This closes the front of a trailer mover's aluminium body and holds its controls and aerial. Heights are from the ground, widths from the centre plane, depths from the body's end.
- Body end: underside at 35; sides at ±51, but ±56 up to height 46 and from 105 to 115, and ±54 above height 115; top channel ±38.5 wide, floor at 161, with slots under both its edges out to ±45 and up to 167.4; wings with undersides at 146, arching at 63.5 mm radius from ±94.5 at height 149.5 to 172 at ±46.
- M4 threads at ±52, heights 40 and 153. A 1.5 mm gasket is to be squeezed to 1.2 mm.
- Track plates stand at ±56. Fittings on them reach in to ±52.4 at heights 48 to 90, and the cap must go straight on past them.
- The belts end 53 mm ahead of the body; stay behind that.
- Carries an M12 charging socket, an M12 button, a 3 mm lamp, a 74 × 54 × 0.5 mm film and a 5.5 × 22 mm aerial.
- Four 6 mm motor leads loop inside.
- IP54, knocks; 1,000 a year.

The aerial has to see out, so metal is ruled out. PC-ABS takes knocks, and injection moulding makes the curved face, panel and screw wells in one piece with 2.5 mm walls.

Getting it on decides the sides. A 4 mm flange, 111 mm wide, presses the gasket between the track plates, but it stops between heights 46 and 94. There the cap is only 103 mm wide and passes the fittings with 0.9 mm to spare.

Solid pads, 1.2 mm high, stand round the four screws. They come to rest on the body and so set the gasket's gap, as long as the screws don't crush the plastic. At 0.5 N m a screw pulls about 0.6 kN and presses 28 MPa under its 7 mm head; 1 N m would reach the yield of PC-ABS, about 55 MPa. So the screws are tightened to 0.5 N m.

The panel leans back 11.5 degrees, so it can be read from above. It has 12.8 mm holes for the socket and button, and a raised frame round the film. The aerial stands in a round bulge of 11.5 mm radius that swells out of the panel toward its top, held by a small cradle.

The face bulges 37 mm. That leaves room for the lead loops and stays well behind the belts' ends.

The model, in CadQuery:

```python
"""Front cap. X is across the machine, Y up from the ground, and Z ahead from the squeezed gasket's front face, 1.2 mm ahead of the body's end.

The functions that take "front" can also shape the cap at the body's rear.
"""

import math
import cadquery as cq

SIDES = (1, -1)  # left and right track
FAR = 120  # a cut that runs right through
WALL, DRAFT = 2.5, 1.5  # of the mouldings
BODY_Z, DECK_Z = 35, 172
WING_X = 94.5
WING_Z = 146
WING_ROOT, WING_DROP = 46, 22.5
CHANNEL_X = 38.5
CHANNEL_Z = 161
CAP_SCREW_X = 52
CAP_SCREW_ZS = (40, 153)
GASKET_GAP = 1.2
CAP_PAD = (9, 6.8)
SEAL_RIB, SEAL_RIB_AT = (10, 1.8), (44.5, 159.2)  # carries the sealing line under the channel's slots
CAP_DEPTH, CAP_CREST, CAP_R, CAP_SWEEP = 37, 97, 135, 21  # its face falls away by CAP_SWEEP at 100 mm to the side
CAP_PROUD = 1
CAP_FLANGE_X, CAP_FLANGE_T = 55.5, 4
CAP_FLANGE_GAP = (46, 94)  # there is no flange between these heights, so the cap passes the fittings on the track plates and goes straight on
CAP_CHEEK, CAP_WAIST, CAP_WAIST_Z, CAP_SHOULDER = 53.5, 51.5, 104, 6
NOTCH_X, NOTCH_TOP = 47.5, 122  # in both sides of the front cap
CAP_WELL_D, CAP_POCKET = 11, (16, 18)
STRIP_T, STRIP_TOP = 7, 170
STRIP_SLOTS, STRIP_PITCH, STRIP_SLOT, STRIP_SLOT_Z = 5, 15.5, (13, 4.5), 164
PANEL_W, PANEL_H, PANEL_Z, PANEL_DEPTH, PANEL_LEAN = 74, 54, 124.5, 27.5, 11.5
SMILE_Z = (93, 85.5)
FILM_T = 0.5
BEZEL_W, BEZEL_H, BEZEL_PLAY = 2, 1, 0.3  # the frame round the panel
BULGE_R, BULGE_DEPTH, BULGE_TOP = 11.5, 28.7, 153.5
CHARGE_AT, BUTTON_AT, LAMP_AT = (-22, 13), (22, -12), (-22, -12)  # on the panel
PANEL_HOLE, LAMP_HOLE = 12.8, 3.1
FLUTE_ZS, CAP_FLUTE = (48.5, 63.5, 78.5), (78, 6, 0.7)
AERIAL_D = 5.5
AERIAL_DEPTH = 20.7
CRADLE_Z = 143
CLEAR = {3: 3.4, 4: 4.5, 5: 5.5, 6: 6.6, 8: 9}  # ISO 273 clearance holes


def polar(radius, angle):
    return radius * math.cos(math.radians(angle)), radius * math.sin(math.radians(angle))


def slope(angle):
    return math.tan(math.radians(angle))


CAP_HOLES = [(s * CAP_SCREW_X, z) for z in CAP_SCREW_ZS for s in SIDES]
PANEL = cq.Plane((0, PANEL_Z, PANEL_DEPTH), (1, 0, 0), (0, *reversed(polar(1, PANEL_LEAN))))


def copies(solid, points, depth=0.0):
    """The solid, once at each of the points."""
    return cq.Workplane(obj=cq.Compound.makeCompound([solid.moved(cq.Location((x, y, depth))) for x, y in points]))


def blocks(points, width, height, depth, taper=0.0, radius=0.0):
    """Upright blocks with drafted sides and, if wanted, round corners."""
    sections = []
    for z in (0, depth):
        inset = z * slope(taper)
        section = cq.Sketch().rect(width - 2 * inset, height - 2 * inset)
        if radius:
            section = section.vertices().fillet(radius - inset)
        sections.append(section.moved(cq.Location((0, 0, z))))
    return copies(cq.Workplane().placeSketch(*sections).loft(ruled=True).val(), points)


def wells(radius, depth=0.0):
    """Room for the screws' heads and the driver."""
    return copies(cq.Solid.makeCone(radius, radius + CAP_DEPTH * slope(1), CAP_DEPTH), CAP_HOLES, depth)


def beyond(plane, offset=0.0):
    """All that lies ahead of a plane."""
    return cq.Workplane(plane).workplane(offset=offset).rect(2 * FAR, 2 * FAR).extrude(FAR)


def wing_arc(out=0.0, reach=WING_X):
    """Three points of the wing's top, from the tip to the root, so far outside it."""
    radius = ((WING_X - WING_ROOT) ** 2 + WING_DROP**2) / (2 * WING_DROP)
    tip = math.degrees(math.asin((reach - WING_ROOT) / (radius + out)))
    return [(WING_ROOT + x, DECK_Z - radius + y) for x, y in (polar(radius + out, 90 - angle) for angle in (tip, tip / 2, 0))]


def cap_dome(wall):
    """All that lies so far behind the caps' doubly curved face."""
    crest, axis = CAP_DEPTH - wall, CAP_DEPTH - CAP_R
    return (
        cq.Workplane("XZ", origin=(0, CAP_CREST, 0))
        .bezier([(-100, crest - CAP_SWEEP), (0, crest + CAP_SWEEP), (100, crest - CAP_SWEEP)])
        .lineTo(100, axis)
        .lineTo(-100, axis)
        .close()
        .revolve(140, (0, axis), (1, axis))
        .rotate((0, CAP_CREST, axis), (1, CAP_CREST, axis), -70)
    )


def cap_outline(front, wall):
    tip, mid, root = wing_arc(CAP_PROUD - wall, WING_X + CAP_PROUD - 1.8 * wall)
    under, bottom, ledge = WING_Z - CAP_PROUD + wall, BODY_Z + 2 + wall, CHANNEL_Z - 0.5 - wall
    low, high = CAP_WAIST_Z - 0.3 * wall, (NOTCH_TOP if front else CAP_WAIST_Z) + 0.4 * wall
    side = [(CAP_WAIST, low), (NOTCH_X, low + CAP_SHOULDER), (NOTCH_X, high)] if front else [(CAP_WAIST, high)]
    channel = [(CHANNEL_X + wall, root[1]), (CHANNEL_X + wall, ledge)]
    flank = [(CAP_WAIST - wall, bottom), *[(x - wall, z) for x, z in side],
             (CAP_CHEEK - wall, high + CAP_SHOULDER), (CAP_CHEEK - wall, under), (tip[0], under), tip]

    def mirrored(points):
        return [(-x, y) for x, y in reversed(points)]

    wire = (
        cq.Workplane()
        .moveTo(*root)
        .polyline(channel + mirrored([root] + channel), includeCurrent=True)
        .threePointArc((-mid[0], mid[1]), (-tip[0], tip[1]))
        .polyline(mirrored(flank)[1:] + flank, includeCurrent=True)
        .threePointArc(mid, root)
        .close()
        .val()
    )
    outline = cq.Face.makeFromWires(wire)
    outline = outline.fillet2D(5 - wall, [v for v in outline.Vertices() if v.Y < under - 1])
    return outline.fillet2D(
        2.2 - 0.5 * wall, [v for v in outline.Vertices() if v.Y > under - 1 and abs(abs(v.X) - root[0]) > 0.1]
    )


def cap_form(front, wall):
    """The plain cap (wall 0), or the room that lies so far inside it."""
    form = cq.Workplane(obj=cq.Solid.extrudeLinear(cap_outline(front, wall), cq.Vector(0, 0, CAP_DEPTH + 1), 1))
    form = form.intersect(cap_dome(wall))
    if wall:
        ribs = [(s * SEAL_RIB_AT[0], SEAL_RIB_AT[1]) for s in SIDES]
        form = form.cut(wells(CAP_WELL_D / 2 + 0.9 * wall))
        form = form.cut(blocks(ribs, SEAL_RIB[0], SEAL_RIB[1] * wall / WALL, CAP_DEPTH, taper=-0.6))
    return form


def cap_blank(front):
    """What both caps have outside: the flange, the slotted strip, the flutes, and the pockets and wells of the screws."""
    dome = cap_dome(CAP_FLUTE[2])
    flutes = blocks([(0, z) for z in FLUTE_ZS[: 3 if front else 1]], *CAP_FLUTE[:2], CAP_DEPTH + 1, radius=1.5).cut(dome)
    pockets = blocks(CAP_HOLES[2:], *CAP_POCKET, CAP_DEPTH + 1, radius=5).cut(dome)

    cap = cap_form(front, 0).faces("%REVOLUTION").edges().fillet(1.2)
    for low, high in ((BODY_Z, CAP_FLANGE_GAP[0]), (CAP_FLANGE_GAP[1], WING_Z + 5)):
        cap = cap.union(blocks([(0, (low + high) / 2)], 2 * CAP_FLANGE_X, high - low, CAP_FLANGE_T, DRAFT, 3))
    strip_foot = CHANNEL_Z - 2
    cap = cap.union(
        blocks([(0, (strip_foot + STRIP_TOP) / 2)], 2 * CHANNEL_X + 2, STRIP_TOP - strip_foot, STRIP_T, 2 * DRAFT)
    )
    slots = [((i - (STRIP_SLOTS - 1) / 2) * STRIP_PITCH, STRIP_SLOT_Z) for i in range(STRIP_SLOTS)]
    cap = cap.cut(blocks(slots, *STRIP_SLOT, STRIP_T, -DRAFT, 0.8))
    cap = cap.cut(flutes).cut(pockets)
    cap = cap.cut(wells(CAP_WELL_D / 2, CAP_FLANGE_T))
    cap = cap.union(cq.Workplane().pushPoints(CAP_HOLES).slot2D(*CAP_PAD, 90).extrude(-GASKET_GAP))
    return cap.cut(
        cq.Workplane(origin=(0, 0, -GASKET_GAP))
        .pushPoints(CAP_HOLES)
        .circle(CLEAR[4] / 2)
        .extrude(CAP_FLANGE_T + GASKET_GAP)
    )


def bulge(wall):
    """The aerial's housing, an upright barrel that the leaning panel cuts to a point."""
    top = cq.Plane((0, BULGE_TOP - wall, BULGE_DEPTH), (1, 0, 0), (0, 1, slope(3 * DRAFT)))
    return (
        cq.Workplane("XZ", origin=(0, CAP_CREST, BULGE_DEPTH - BULGE_R))
        .circle(BULGE_R - wall)
        .extrude(-FAR)
        .cut(beyond(top))
        .faces(">Y")
        .edges()
        .fillet(3 - 0.8 * wall)
    )


def panel_recess(wall):
    half, top = PANEL_W / 2 + BEZEL_W + wall, PANEL_Z + PANEL_H / 2 + BEZEL_W - 0.5 + wall
    sag = SMILE_Z[0] - SMILE_Z[1]
    radius = (half**2 + sag**2) / (2 * sag)  # of the smile
    wires = []
    for z in (0, CAP_DEPTH + 2):
        out = z * slope(1)
        x, y = half + out, top + out
        corner = SMILE_Z[1] - wall + radius - math.sqrt((radius + out) ** 2 - x**2)
        wires.append(
            cq.Workplane(origin=(0, 0, z))
            .moveTo(x, corner)
            .lineTo(x, y)
            .lineTo(-x, y)
            .lineTo(-x, corner)
            .threePointArc((0, SMILE_Z[1] - wall - out), (x, corner))
            .close()
            .val()
        )
    return cq.Workplane(obj=cq.Solid.makeLoft(wires, True)).intersect(beyond(PANEL, -wall))


def on_panel(place, depth=0.0):
    return PANEL.toWorldCoords((*place, depth))


def front_room(wall):
    return cap_form(True, wall).cut(panel_recess(wall)).union(bulge(wall))


def panel_bezel():
    low, high = on_panel((0, -PANEL_H / 2 - BEZEL_PLAY)), on_panel((0, PANEL_H / 2 + BEZEL_PLAY), FILM_T)
    height = PANEL_H + 2 * (BEZEL_W + 1)
    frame = blocks([(0, low.y - BEZEL_W + height / 2)], PANEL_W + 2 * (BEZEL_W + WALL), height, CAP_DEPTH / 2, 1)
    opening = blocks([(0, (low.y + high.y) / 2)], PANEL_W + 2 * BEZEL_PLAY, high.y - low.y, CAP_DEPTH / 2, -1, 1.5)
    return (
        frame.cut(opening)
        .translate((0, 0, high.z - WALL))
        .cut(beyond(PANEL, BEZEL_H))
        .intersect(cap_dome(0.2))
    )


cap = cap_blank(True).cut(panel_recess(0)).union(panel_bezel()).union(bulge(0)).cut(front_room(WALL))
for place, d in ((CHARGE_AT, PANEL_HOLE), (BUTTON_AT, PANEL_HOLE), (LAMP_AT, LAMP_HOLE)):
    cap = cap.cut(cq.Workplane(origin=on_panel(place, -WALL / 2).toTuple()).circle(d / 2).extrude(2 * WALL, both=True))

# a cradle for the aerial
cradle = (
    cq.Workplane("XZ", origin=(0, CRADLE_Z, BULGE_DEPTH - BULGE_R))
    .circle(BULGE_R - WALL / 2)
    .extrude(-1.8)
    .cut(cq.Workplane("XZ", origin=(0, CRADLE_Z, AERIAL_DEPTH + 0.5 - FAR / 2)).rect(FAR, FAR).extrude(FAR, both=True))
    .cut(cq.Workplane("XZ", origin=(0, CRADLE_Z, AERIAL_DEPTH)).circle(AERIAL_D / 2 + 0.05).extrude(FAR, both=True))
)

result = cap.union(cradle)
```
